Two sealed ball bearings, 25 x 47 x 12 mm, carry a short gear shaft in a robot's wrist. Something must hold their outer rings apart.

- The facing sides of the bearings are 51 mm apart. A shoulder on the shaft sets the same distance between the inner rings.
- Both bearings sit in one straight bore of 47.02 mm. They go in together with the shaft, and the piece must slide in with them.
- The shaft between them is 30 mm thick and turns at 3,470 rpm. Neither it nor the inner rings may be touched.
- Axial force is small: the thrust of a mitre gear passing about 2 N m.
- Low mass is welcome at the end of the arm. 300 are needed a year.

A plain ring does the whole job, so the work lies in its length and its square ends. It is 51 mm long, equal to the shaft's shoulder. If it were shorter or longer, closing the stack would load the balls sideways.

The outside is 46.9 mm. That leaves 0.12 mm of play in the housing bore, enough to slide in with the bearings, while the bore still keeps the ring centred. The inside is 41 mm, so the ring pushes near the rim of each outer ring and stays 5.5 mm clear of the turning shaft.

The remaining wall is about 3 mm, ample for the small thrust. I turn it from 6061-T6 tube, which wastes little metal and weighs about a third of steel. Edges are broken 0.4 mm so that no burr holds it off a bearing face.

CAD program (build123d, mm):

```python
"""Pinion spacer."""

from typing import NamedTuple
from build123d import *

FOREARM = 700
WRIST_REAR = -112
ADAPTER = 14
PINION_BEARING = -40
WRIST_RECESS = 3
PINION_BALLS = (25, 47, 12)


class Turned(NamedTuple):
    """Steps (diameter, up to z) from start on; (from diameter, to diameter, up to z) is a cone."""
    outside: list
    inside: list = ()
    start: float = 0
    edge: float = 0.4

    def rims(self):
        """Outside and inside as (r, z), both with z rising, and their edges broken."""
        def corners(steps):
            levels = [self.start, *(step[-1] for step in steps)]
            points = [p for step, z in zip(steps, levels) for p in ((step[0] / 2, z), (step[-2] / 2, step[-1]))]
            return [p for k, p in enumerate(points) if k == 0 or p != points[k - 1]]

        outer, inner = corners(self.outside), corners(self.inside or [(0, self.outside[-1][-1])])
        loop, broken = [Vector(p) for p in outer + inner[::-1]], []
        for before, p, after in zip(loop[-1:] + loop, loop, loop[1:] + loop[:1]):
            a, b = p - before, after - p
            size = min(self.edge, 0.45 * a.length, 0.45 * b.length) * (p.X > 0 and a.normalized().cross(b.normalized()).Z > 0.99)
            broken.append([p - a.normalized() * size, p + b.normalized() * size] if size else [p])
        flat = lambda groups: [(round(p.X, 4), round(p.Y, 4)) for group in groups for p in group]
        return flat(broken[:len(outer)]), flat(broken[len(outer):])[::-1]

    def spin(self, at=Plane.XY, mode=Mode.ADD):
        outer, inner = self.rims()
        with BuildSketch(Plane(at.origin, x_dir=at.x_dir, z_dir=-at.y_dir)) as half:
            Polygon(*outer, *inner[::-1], align=None)
        return revolve(half.sketch, Axis(at.origin, at.z_dir), mode=mode)


def machine(*features):
    for feature in features:
        feature.cut()


def turned(shape, *features):
    with BuildPart() as piece:
        shape.spin()
        machine(*features)
    return piece.part


TUBE_END = FOREARM + WRIST_REAR - ADAPTER
WRIST_START = TUBE_END + ADAPTER - WRIST_RECESS
SPACER_START, SPACER_END = WRIST_START + PINION_BALLS[2], FOREARM + PINION_BEARING - PINION_BALLS[2]
PINION_SPACER = Turned([(PINION_BALLS[1] - 0.1, SPACER_END)], [(41, SPACER_END)], SPACER_START)

result = turned(PINION_SPACER)
```
